Two links side by side join the crank of a clamp's toggle to its rod end. Please design the link.

Its two pins are 9.98 mm in diameter and 31.75 mm apart, and must sit fast in it; they turn in the crank and the rod end. Measured from the middle plane of the linkage, crank and rod end fill the first 4.5 mm and a roller begins at 8.7 mm, so the link has 4.2 mm between them. A shoulder on the rod end stands 11 mm from the pin's axis, alongside the link when the clamp is closed. The crank's shaft, 31.75 mm from the crank pin, has a bush flange and boss of 17.5 mm radius round it at the link's level; in mid-swing the link's centre line passes 27.5 mm from the shaft's axis.

The pair carries 9.1 kN in compression when the clamp holds its full load, and 1.3 kN in tension when it opens. The linkage is greased and enclosed. We build 2,000 clamps, so 4,000 links, a year.

Each link carries half of 9.1 kN, about 4.6 kN. A flat 4 mm thick fits the 4.2 mm gap. With ends of 9.5 mm radius it clears the rod end's shoulder by 1.5 mm and the flange round the shaft by 27.5 - 17.5 - 9.5 = 0.5 mm, so it can't be much wider. It has 19 x 4 = 76 mm² between the holes, so the compression is only 60 MPa.

The pins ask for more: 4,567 / (9.95 x 3.2) = 143 MPa in the crank pin's holes, which must also keep their grip. So the steel is C45, hardened.

A flat outline with two holes suits laser cutting from sheet. It must be cold-rolled, within 0.1 mm of 4 mm: hot-rolled sheet can be about 0.2 mm over, which would fill the gap. Both holes are reamed in one set-up, because their spacing sets the toggle, and ground after hardening to 9.95 mm, for a 0.03 mm press on the pins. Lead-ins of 0.3 mm at both faces start the pins straight and let the link be fitted either way round.

The model, in build123d:

```python
"""Link. The origin is midway between the pins, on the inner face, which lies 4.6 mm from the linkage's middle plane."""

from build123d import *

LEAD_IN = 0.5
LINK = 31.75
LINK_HOLE = 9.95
EYE_R = 9.5
LINK_T = 4
EYE_LEAD = 0.3


def turned(section):
    """The solid of a half section [(radius, z), ...] about z."""
    with BuildPart(mode=Mode.PRIVATE) as solid:
        with BuildSketch(Plane.XZ):
            Polygon(*section, align=None)
        revolve(axis=Axis.Z)
    return solid.part


def through_hole(d, length, lead_in=LEAD_IN):
    """A hole from z = 0 up to length, with a lead-in at both mouths."""
    r = d / 2
    return turned([(0, 0), (r + lead_in, 0), (r, lead_in), (r, length - lead_in), (r + lead_in, length), (0, length)])


with BuildPart() as link:
    with BuildSketch():
        SlotCenterToCenter(LINK, 2 * EYE_R)
    extrude(amount=LINK_T)
    with GridLocations(LINK, 0, 2, 1):
        add(through_hole(LINK_HOLE, LINK_T, EYE_LEAD), mode=Mode.SUBTRACT)

result = link.part
```
